On the right side of a mower's cover, seen from the front, this outer piece lets a hand reach in and passes the lifting force of 160 N from a separate grip bar to the cover. Measured from the front fixing point on a ledge inside the cover, the second fixing point is 225 mm further back and 6 mm further out; the grip bar hangs by two screws whose seats are 6 mm below the ledge and 20 mm further out, at 31 and 191 mm behind the front point. The piece fills an opening in the cover's shoulder, continues its surface, reaches down to 56 mm below the ledge, and stands in sun and rain; 4,000 a year.

It is a visible cover that also carries load, outdoors for years. I mould it in ASA, which keeps its colour and toughness in sunlight, with a 3 mm skin.

The skin follows the cover's shoulder and stands 0.6 mm proud, so small differences between the two mouldings don't show as a step. Below the shoulder it is cut away over 191 mm for the hand, which leaves an arch with two legs.

The load comes in at two bosses for the grip bar, 80 N each, and leaves by two bosses that stand on the ledge. Upright cheeks close the ends of the hand opening and stiffen the arch between them. They taper from 1.2 mm at the foot to about 1.9 mm at the shoulder, under two thirds of the skin they meet. Cheeks of 2.6 mm with 0.55° of draft a side would reach about 4 mm there, thicker than the skin, and leave sink marks outside. Mine have only 0.25° a side, so the mould is polished there along its opening. A rib ties each ledge boss to the nearest cheek, so the skin alone doesn't have to carry the lift. These ribs start at 1.2 mm and grow to at most 1.9 mm at the skin; from 2 mm they would grow to about 2.5 mm and leave sink marks too. With 80 N acting 37 mm from the ledge boss, such a rib, 27 mm high, sees about 20 MPa even without the skin's help; ASA yields above 40 MPa. All four bosses are cored for 4.2 mm thread-forming screws from below, and no hole shows outside. Their walls reach 3 mm at the skin, so faint sink marks can show over them; I have the outside grained to mask these. Its side leans over 3° to the mould's opening, enough for a fine grain to release. Walls and bosses taper along the mould's opening.

The part in CadQuery (millimetres):

```python
"""Right handle, where it sits on the mower: nose toward -y, outward +x, z up from the ground.

The front fixing point on the ledge is at (262, -99, 216). The shell is the mower's cover.
"""

import math
import cadquery as cq

SIDES = (-1, 1)
DRAFT = 1.5  # of moulded wells
WALL = 3  # of the covers
COVE = WALL / 2  # radius of their inside corners
SEAM = 0.5  # between neighbouring covers
BOSS_D = 8.4
PILOT_D = 3.3
DECK_Z = 150
FOOT_Z = DECK_Z + WALL  # the shell's lower edge
TOP_Z = 263  # the shell's flat top
SHELL_ROWS = [
    (300, 300, -285, 226, 127, 60, FOOT_Z, 0),
    (295, 295, -281, 219, 122, 55, 234, 0.042),
    (292, 292, -278, 216, 119, 52, 239, 0.042),
    (207, 252, -214, 200, 68, 40, TOP_Z, 0)]
GRIP_PLAN = [(310, 155), (258, 143), (223, -78), (310, -150)]
GRIP_CORNERS = (14, 32)
GRIP_FOOT_Z, GRIP_LEG_X, GRIP_PROUD = 160, 276, 0.6
GRIP_LEG_CHAMFERS = ((-110, -1), (143, 1))
POCKET_Y = (-85, 109)
POCKET_TOP_Z = 203
BENCH_Z = 216  # ledge inside the shell that the handles stand on
GRIP_SCREWS = [(262, -99), (268, 126)]
GRIP_BAR_SCREW = 80
GRIP_BAR_BOSS = 9
GRIP_BAR_AT = (282, sum(POCKET_Y) / 2, POCKET_TOP_Z - 2)
PAD_PLAN = [(320, 215), (254, 162), (214, -98), (320, -205)]
PAD_RISE = 1.6


def lean(height, angle=DRAFT):
    return height * math.tan(math.radians(angle))


def polar(r, angle):
    return cq.Vector(r * math.cos(math.radians(angle)), r * math.sin(math.radians(angle)))


def inset(row, inward, down=0.0):
    front, back, y0, y1, r0, r1, z, rise = row
    return (front - inward, back - inward, y0 + inward, y1 - inward, r0 - inward, r1 - inward, z - down, rise)


def plan(row):
    """A row's outline: four round corners joined by their tangents."""
    front, back, y0, y1, r0, r1, z, rise = row
    stretch = math.hypot(1, rise)
    a, b = cq.Vector(front - r0, y0 * stretch + r0), cq.Vector(back - r1, y1 * stretch - r1)
    turn = math.degrees(math.atan2((b - a).y, (b - a).x) - math.acos((r0 - r1) / (b - a).Length))
    right = [a + polar(r0, t) for t in (-90, turn / 2 - 45, turn)] + [b + polar(r1, t) for t in (turn, turn / 2 + 45, 90)]
    p = right + [cq.Vector(-v.x, v.y) for v in reversed(right)]
    plane = cq.Plane(origin=(0, 0, z), xDir=(1, 0, 0), normal=(0, -rise, 1))
    path = cq.Workplane(plane).moveTo(p[0].x, p[0].y).threePointArc(p[1], p[2])
    for k in (3, 6, 9):
        path = path.lineTo(p[k].x, p[k].y).threePointArc(p[k + 1], p[k + 2])
    return path.close().val()


def stack(rows):
    return cq.Workplane(obj=cq.Solid.makeLoft([plan(r) for r in rows], True))


def grown(points, by):
    """An anticlockwise polygon with each side moved outward."""
    pts = [cq.Vector(*p) for p in points]
    normals = [cq.Vector((b - a).y, -(b - a).x).normalized() for a, b in zip(pts, pts[1:] + pts[:1])]
    return [(p + (m + n) * (by / (1 + m.dot(n)))).toTuple()[:2] for p, m, n in zip(pts, normals[-1:] + normals, normals)]


def outline(workplane, points, radii):
    """A polygon's wire, with a radius for each corner; the first one stays sharp."""
    pts = [cq.Vector(*p) for p in points]
    path = workplane.moveTo(*points[0])
    for a, p, b, r in zip(pts, pts[1:], pts[2:] + pts[:1], radii[1:]):
        u, v = (a - p).normalized(), (b - p).normalized()
        half = u.getAngle(v) / 2
        start = p + u * (r / math.tan(half))
        path = path.lineTo(start.x, start.y)
        if r > 0:
            path = path.threePointArc(p + (u + v).normalized() * (r / math.sin(half) - r), p + v * (r / math.tan(half)))
    return path.close().val()


def prism(points, start, end, radii=(0, 0, 0, 0), flare=0.0, plane="XY", by=0.0):
    """A polygon on plane, grown by some, from start to end along the normal; it flares toward end by that angle."""
    wires = [
        outline(cq.Workplane(plane).workplane(offset=h), grown(points, g), [max(r + g, 0.3) if r else 0 for r in radii])
        for h, g in ((start, by), (end, by + lean(abs(end - start), flare)))]
    return cq.Workplane(obj=cq.Solid.makeLoft(wires, True))


def oblong(x0, x1, y0, y1):
    return [(x0, y0), (x1, y0), (x1, y1), (x0, y1)]


def peg(at, d, length, flare):
    """A round boss or hole from at upward; it flares by that angle."""
    return cq.Workplane(obj=cq.Solid.makeCone(d / 2, d / 2 + lean(length, flare), length, cq.Vector(*at), cq.Vector(0, 0, 1)))


def shell_loft(d):
    foot, wall, edge, top = SHELL_ROWS
    return stack([inset(foot, d, max(d, 0)), inset(wall, d, 0.3 * d), inset(edge, 0.7 * d, 0.8 * d), inset(top, 0.2 * d, d)])


def grip_pad(d):
    """The raised field round a handle."""
    foot, wall, edge, top = SHELL_ROWS
    raised = stack([inset(wall, 0.7 * d + 4, d + 4), inset(edge, 0.7 * d + 1.5, 0.8 * d - PAD_RISE), inset(top, 0.2 * d - 7, d + 0.7)])
    return raised.intersect(prism(PAD_PLAN, 200, 280, (0, 12, 25, 0), -3, by=2 - 0.6 * d))


def shell_skin(d):
    return shell_loft(d).union(grip_pad(d))


def grip_pocket():
    return prism(oblong(270, 320, POCKET_Y[0] + 1.5, POCKET_Y[1] - 1.5), POCKET_TOP_Z, 150, flare=0.55)


def grip_zone(by):
    """The room that a handle takes in the shell's side."""
    zone = prism(GRIP_PLAN, GRIP_FOOT_Z - by, 280, (0, *GRIP_CORNERS, 0), DRAFT, by=by - 2)
    foot = GRIP_FOOT_Z - by
    for y, way in GRIP_LEG_CHAMFERS:
        y += way * by * 0.4
        zone = zone.cut(
            cq.Workplane("YZ", origin=(200, 0, 0))
            .polyline([(y - way * 5, foot - 5), (y + way * 60, foot - 5), (y + way * 60, foot + 60)])
            .close()
            .extrude(130)
        )
    return zone


GRIP_BAR_SCREWS = [(GRIP_BAR_AT[0], GRIP_BAR_AT[1] + s * GRIP_BAR_SCREW) for s in SIDES]


def make_right_handle():
    seats = [(x, y, BENCH_Z) for x, y in GRIP_SCREWS] + [(x, y, GRIP_BAR_AT[2] + GRIP_BAR_BOSS) for x, y in GRIP_BAR_SCREWS]
    inside, middle, core = shell_skin(WALL - GRIP_PROUD), shell_skin(1), shell_skin(WALL)

    # the outside is grained, to mask sink marks over the bosses
    handle = shell_skin(-GRIP_PROUD).intersect(grip_zone(-SEAM / 2)).cut(inside)

    for y, way in zip(POCKET_Y, SIDES):  # the pocket's cheeks, thinner than the skin so that they leave no sink marks
        ends = sorted((y - way, y + way * 0.2))
        cheek = prism(oblong(GRIP_LEG_X + 4, 310, *ends), GRIP_FOOT_Z + 0.6, 270, flare=0.25)
        handle = handle.union(cheek.intersect(middle))

    # the upright corners between the cheeks and the skin
    handle = handle.edges(
        cq.selectors.BoxSelector(
            (GRIP_LEG_X + 9, POCKET_Y[0] - 5, GRIP_FOOT_Z + WALL),
            (300, POCKET_Y[1] + 5, BENCH_Z),
        )
    ).fillet(COVE / 2)

    for (x, y), cheek, way in zip(GRIP_SCREWS, POCKET_Y, SIDES):  # ribs that take the lift from the cheeks to the screws
        reach = cq.Vector(GRIP_LEG_X + 8 - x, cheek - way * 0.4 - y)  # to the middle of the cheek's thickness
        plane = cq.Plane(origin=(x, y, BENCH_Z), xDir=reach, normal=(0, 0, 1))
        rib = prism(oblong(0, reach.Length, -0.6, 0.6), 1, 50, flare=0.55, plane=plane)
        handle = handle.union(rib.intersect(middle))

    handle = handle.cut(grip_pocket())

    for seat in seats:  # screw bosses from their seats up into the wall
        handle = handle.union(peg(seat, BOSS_D, 50, 0.6).intersect(middle))
    for x, y, z in seats:  # their pilot holes, cored down to the wall
        handle = handle.cut(peg((x, y, z - 1), PILOT_D + 0.2, min(50, 11 * PILOT_D), -0.5).intersect(core))
    return handle


result = make_right_handle()
```
